This piece hangs the left end of a bookshelf on its post and keeps books from falling off: 10,000 a year, indoors.

Datum: post's front face x = 0 (+x rearward), shelf's underside y = 0.

- Post: 2 mm wall, slots 3 x 16 with round ends, lower ends at y = 1 and every 25.4 above. A next bay's piece may hang 16 outboard.
- Shelf: 1.2 sheet, top at y = 25. Its long edges, at x = -2 to -3.2 and -222.8 to -224, must carry the weight; near the ends their undersides are at y = 5.5. Between them an end flange hangs to y = 2, its outer face 1.05 inboard of the slots' centreline. At x = -113 it has an 8 wide barb, 1.1 proud inboard, tip at y = 9.5.

Load: 313 N at x = -113. The stop must rise 130 above the shelf. Shelf and piece join and part without tools; no edge may cut books.

One plate of 1.5 mm DC01 does everything. It is blanked, hemmed along the bottom, and its rim flared in a die.

Two hooks enter the slots at y = 102.6 and 153.4, and a tab lower down stops the heel moving sideways. The upper hook pulls with 313 x 113 / 150 = 236 N, roughly 100 MPa in its 8.5 mm neck. Its notch is 2.4 mm wide, which leaves 0.2 mm for paint on each side of the wall.

The open hem has a 1.8 mm gap for the shelf's flange and a flared mouth to lead it in. Its ends are cut down to 5.5 mm, where the long edges stand. A tongue in the hem, 62 x 7 mm, is pushed aside 0.8 mm by the barb with about 6 N and snaps over it. Pulling it aside from below frees the shelf.

The plate rises 158 mm above the shelf, 147 mm at the rear. Its rim turns outward at 45 degrees, away from the books, round a 44 mm corner.

CAD program (FreeCAD, mm):

```python
"""Left bookend. x runs to the rear from the upright's face, y up; the inner face lies on z = 0."""

import FreeCAD as App
import Part
from FreeCAD import Vector
from math import cos, radians, sin, sqrt, tan

WALL = 2
SLOT_W = 3
SLOT_Z = 91
SLOT_PITCH = 25.4
SLOT_COUNT = 63
SLOT_ZS = [SLOT_Z + k * SLOT_PITCH for k in range(SLOT_COUNT)]  # lower ends
SHELF_D, SHELF_EDGE, SHELF_GAP = 222, 25, 2
SHELF_Y = -SHELF_GAP - SHELF_D / 2
SHELF_Z = 90
BARB_W = 8
NECK, NOSE, HOOK_REACH, HOOK_R = 9, 5, 10, 0.75  # hooks
THROAT_PLAY, THROAT_R, THROAT_LEAD = 0.2, 1.1, 1  # a hook's notch: room for the coat on each side of the wall, its round end, its lead-in
BOOKEND_T = 1.5
BOOKEND_D, BOOKEND_H, BOOKEND_R = 225, 175, 44  # the flat field inside the rim
RIM_ANGLE, RIM_R, RIM_LEG = 45, 3, 6.5  # flared outward so that it can't cut into books
STEP_L, STEP_H = 16, 172  # the step where the rim ends
GUTTER_R, GUTTER_H = 0.9, 17  # open hem that grips the shelf's end flange: inside radius, and height up to the flare
GUTTER_Z = GUTTER_R + BOOKEND_T
FLARE, FLARE_L = 30, 5  # lead-in at the hem's mouth
SILL_H, SILL_L = 5.5, 4  # the hem's low ends, on which the shelf's long edges stand
TONGUE_L, TONGUE_GAP, TONGUE_Z = 62, 3, 10  # spring cut free in the hem: it snaps over the barb, and is pulled aside to release it


def line(start, end):
    return Part.LineSegment(start, end).toShape()


def arc(start, middle, end):
    return Part.Arc(start, middle, end).toShape()


def profile(corners):
    """A face from its corners (x, y, radius)."""
    points = [Vector(x, y, 0) for x, y, _ in corners]
    rounds = []
    for k, point in enumerate(points):
        radius = corners[k][2]
        back = (points[k - 1] - point).normalize()
        ahead = (points[(k + 1) % len(points)] - point).normalize()
        half = back.getAngle(ahead) / 2
        setback = radius / tan(half)
        middle = point + (back + ahead).normalize() * (radius / sin(half) - radius)
        rounds.append((point + back * setback, middle, point + ahead * setback))
    edges = []
    for k, (start, middle, end) in enumerate(rounds):
        edges.append(line(rounds[k - 1][2], start))
        if corners[k][2]:
            edges.append(arc(start, middle, end))
    return Part.Face(Part.Wire(edges))


def sag(radius, offset):
    """How far a corner stays off the end of a round notch, at this offset from the arc's centre."""
    return radius - sqrt(radius**2 - offset**2)


def hook_edge(tab, hooks, thickness):
    # A bracket's rear edge from the heel up: a locating tab, then hooks, for slots that begin at the given heights
    # Under load a hook centres itself in the slot's round end, and the wall wedges in the hook's notch
    r, front, rear = HOOK_R, -THROAT_PLAY, WALL + THROAT_PLAY
    corners = [(0, tab + 2, r), (HOOK_REACH, tab + 2, 3), (HOOK_REACH, tab + NECK, 3), (front, tab + NECK, r)]
    for slot in hooks:
        seat = slot + sag(SLOT_W / 2, thickness / 2)
        crown = seat + sag(THROAT_R, THROAT_R - THROAT_PLAY)
        corners += [(front, crown, THROAT_R), (rear, crown, THROAT_R), (rear, seat - NOSE / 3, 0), (rear + THROAT_LEAD, seat - NOSE, 1),
                    (HOOK_REACH, seat - NOSE, 2), (HOOK_REACH, seat + NECK, 3), (front, seat + NECK, r)]
    return corners


def bookend_outline(rim):
    """A bookend above its hem, from the heel round to the front, with a rim of this width."""
    slots = [z - SHELF_Z for z in SLOT_ZS]
    front, top = -BOOKEND_D - rim, BOOKEND_H + rim
    return [(0, GUTTER_Z, 0), *hook_edge(slots[1], [slots[4], slots[6]], BOOKEND_T), (-THROAT_PLAY, STEP_H, 2),
            (-STEP_L, STEP_H, 3), (-STEP_L - top + STEP_H, top, 3), (front, top, BOOKEND_R + rim),
            (front, GUTTER_Z + rim, 3), (-BOOKEND_D, GUTTER_Z, 0)]


def hem_outline(top):
    """The upper edge of the hem's leg, from the front to the rear: sill, flared lip, tongue, flared lip, sill."""
    r, front, tip = HOOK_R, 2 * SHELF_Y + SILL_L, SHELF_Y - BARB_W
    root = tip + TONGUE_L
    return [(-BOOKEND_D, SILL_H, r), (front, SILL_H, r), (front, top, r), (tip - TONGUE_GAP, top, r), (tip - TONGUE_GAP, SILL_H, r),
            (root, SILL_H, 2), (root, TONGUE_Z, 2), (tip, TONGUE_Z, r), (tip, GUTTER_H, r), (root, GUTTER_H, r), (root, top, r),
            (-SILL_L, top, r), (-SILL_L, SILL_H, r), (0, SILL_H, r)]


def bend(radius, angle):
    """A point on the rim's bend, at this angle from the flat field."""
    a = radians(angle)
    return Vector(-BOOKEND_D - radius * sin(a), 0, RIM_R + BOOKEND_T - radius * cos(a))


def mouth(radius, angle):
    """A point on the bend at the hem's mouth, at this angle from the hem's leg."""
    a = radians(angle)
    return Vector(0, GUTTER_H + radius * sin(a), -2 * GUTTER_R - GUTTER_Z + radius * cos(a))


corner_x, corner_y = BOOKEND_R - BOOKEND_D, BOOKEND_H - BOOKEND_R
corner_mid = Vector(corner_x - BOOKEND_R * sin(radians(45)), corner_y + BOOKEND_R * cos(radians(45)), 0)
edge = Part.Wire([
    line(Vector(-BOOKEND_D, 0, 0), Vector(-BOOKEND_D, corner_y, 0)),
    arc(Vector(-BOOKEND_D, corner_y, 0), corner_mid, Vector(corner_x, BOOKEND_H, 0)),
    line(Vector(corner_x, BOOKEND_H, 0), Vector(0, BOOKEND_H, 0)),
])

outer, inner = bend(RIM_R + BOOKEND_T, RIM_ANGLE), bend(RIM_R, RIM_ANGLE)
leg = Vector(-cos(radians(RIM_ANGLE)), 0, sin(radians(RIM_ANGLE))) * RIM_LEG
rim_section = Part.Wire([
    arc(Vector(-BOOKEND_D, 0, 0), bend(RIM_R + BOOKEND_T, RIM_ANGLE / 2), outer),
    line(outer, outer + leg),
    line(outer + leg, inner + leg),
    line(inner + leg, inner),
    arc(inner, bend(RIM_R, RIM_ANGLE / 2), Vector(-BOOKEND_D, 0, BOOKEND_T)),
    line(Vector(-BOOKEND_D, 0, BOOKEND_T), Vector(-BOOKEND_D, 0, 0)),
])
rim = edge.makePipeShell([rim_section], True, False)

field = profile([(HOOK_REACH, 0, 0), (HOOK_REACH, BOOKEND_H, 0), (-BOOKEND_D, BOOKEND_H, BOOKEND_R), (-BOOKEND_D, 0, 0)])
outline = profile(bookend_outline(RIM_R + RIM_LEG))
plate = field.extrude(Vector(0, 0, BOOKEND_T)).fuse(rim).common(outline.extrude(Vector(0, 0, RIM_R + RIM_LEG)))

lip = Vector(0, cos(radians(FLARE)), -sin(radians(FLARE))) * FLARE_L
lower, upper = mouth(GUTTER_R, FLARE), mouth(GUTTER_Z, FLARE)
hem_section = Part.Wire([
    arc(Vector(0, GUTTER_Z, BOOKEND_T), Vector(0, 0, -GUTTER_R), Vector(0, GUTTER_Z, -GUTTER_R - GUTTER_Z)),
    line(Vector(0, GUTTER_Z, -GUTTER_R - GUTTER_Z), mouth(GUTTER_R, 0)),
    arc(mouth(GUTTER_R, 0), mouth(GUTTER_R, FLARE / 2), lower),
    line(lower, lower + lip),
    line(lower + lip, upper + lip),
    line(upper + lip, upper),
    arc(upper, mouth(GUTTER_Z, FLARE / 2), mouth(GUTTER_Z, 0)),
    line(mouth(GUTTER_Z, 0), Vector(0, GUTTER_Z, -2 * GUTTER_R)),
    arc(Vector(0, GUTTER_Z, -2 * GUTTER_R), Vector(0, GUTTER_Z - GUTTER_R, -GUTTER_R), Vector(0, GUTTER_Z, 0)),
    line(Vector(0, GUTTER_Z, 0), Vector(0, GUTTER_Z, BOOKEND_T)),
])
hem_cutout = profile([(0, -1, 0), (-BOOKEND_D, -1, 0), *hem_outline(SHELF_EDGE)])
hem_cutout = hem_cutout.translated(Vector(0, 0, -SHELF_EDGE)).extrude(Vector(0, 0, 2 * SHELF_EDGE))
hem = Part.Face(hem_section).extrude(Vector(-BOOKEND_D, 0, 0)).common(hem_cutout)

result = hem.fuse(plate).removeSplitter().mirror(Vector(0, 0, 0), Vector(0, 0, 1))
Part.show(result)
```
